An underwater robot stands on two upright side plates whose inner faces are 540 mm apart, and we need the bar that ties them together near the feet. Each robot has two, 230 mm apart, with a basket hung between them; only the rear one carries trim weights. At each end a 3.2 mm thick angle cleat lies between bar and plate and laps over the bar's top; two M6 screws, 22 mm apart on a level line, come through plate and cleat into the bar's end, and one M5 comes down through the cleat 23 mm from the plate.

From the bar's middle, a basket lug is held on top by an M5 at x = −22. Four steel trim weights of 0.45 kg hang below, centred at x = ±65 and ±165, each on two M6 screws 60 mm apart. Add 1.3 kg for half a heaped basket. It lives in sea water; four a year.

The load is small: 4 × 0.45 + 1.3 = 3.1 kg, or 30 N. What matters more is that the bar doesn't corrode and doesn't add weight in water. HDPE meets both needs, and it can be sawn from bar and tapped directly.

The length is 540 less two cleats, 533.65 mm. The section is 44 × 30 mm with 6 mm corners. With the whole load at mid-span the stress is 30 × 534 / 4 / (44 × 30² / 6) = 0.6 MPa, which HDPE can carry for years.

The width gives the two end screws, 11 mm each side of the middle, room beside the cleat's vertical M5. Threads in HDPE are weak, so they are long: 19 mm in the ends, 18 below for the weights and 15 on top. The holes above and below are offset along the bar, so none meet. Both bars are drilled alike, so either can go at either place.

The model, in build123d:

```python
"""Crossbar."""

from collections import namedtuple
from build123d import *

FRAME_X = 280
FRAME_T = 20
FRAME_IN = FRAME_X - FRAME_T / 2
BAR_W = 44
BAR_H = 30
BAR_SCREW = 11
CLEAT_T = 3.175
BAR_HALF = FRAME_IN - CLEAT_T
WEIGHT_X = (-165, -65, 65, 165)
WEIGHT_PITCH = 60
BASKET_AT = (-22, 115)
PITCH = {3: 0.5, 4: 0.7, 5: 0.8, 6: 1, 10: 1.5, 12: 1, 20: 2.5}
X = Vector(1, 0, 0)
Z = Vector(0, 0, 1)
Bore = namedtuple("Bore", "at along d depth tap tap_depth sink ream blind", defaults=(0, 0, 0, False, False))


def tapped(at, along, m, depth, blind=True):
    return Bore(Vector(at), Vector(along), round(m - PITCH[m], 1), depth + 2 * PITCH[m] * blind, m, depth, blind=blind)


def pilot(h):
    """The drill's diameter: under size where a reamer follows."""
    return h.d if not h.ream else round(h.d - (0.2 if h.d <= 6 else 0.3 if h.d <= 13 else 0.5), 1)


def drill(holes):
    """Takes the holes out of the part that is being built; threads stand at their major diameter."""
    cuts = []
    for h in holes:
        r, mouth = pilot(h) / 2, (h.tap or h.d) / 2
        side = [(h.sink / 2, -1), (h.sink / 2, 0), (mouth, h.sink / 2 - mouth)] if h.sink else [(mouth, -0.01)]
        side += [(mouth, h.tap_depth), (r, h.tap_depth)] * bool(h.blind and h.tap)
        side += [(mouth, h.depth)] * (h.blind and h.ream)
        side += [(r, h.depth), (0, h.depth + 0.6 * r)] if h.blind else [(mouth, h.depth), (0, h.depth)]
        section = Face(Wire.make_polygon([(a, 0, b) for a, b in [(0, side[0][1]), *side]]))
        cuts.append(Plane(h.at, z_dir=h.along) * Solid.revolve(section, 360, Axis.Z))
    add(cuts, mode=Mode.SUBTRACT)


CLEAT_SCREW = BAR_HALF - 20
WEIGHT_SCREWS = [x + s * WEIGHT_PITCH / 2 for x in WEIGHT_X for s in (-1, 1)]
CROSSBAR_HOLES = [
    *[tapped((s * BAR_HALF, y, 0), -X * s, 6, 19) for s in (-1, 1) for y in (-BAR_SCREW, BAR_SCREW)],
    *[tapped((x, 0, BAR_H / 2), -Z, 5, 15) for x in (-CLEAT_SCREW, BASKET_AT[0], CLEAT_SCREW)],
    *[tapped((x, 0, -BAR_H / 2), Z, 6, 18) for x in WEIGHT_SCREWS]]

with BuildPart() as piece:
    with BuildSketch(Plane.YZ):
        RectangleRounded(BAR_W, BAR_H, 6)
    extrude(amount=BAR_HALF, both=True)
    drill(CROSSBAR_HOLES)

result = piece.part
```
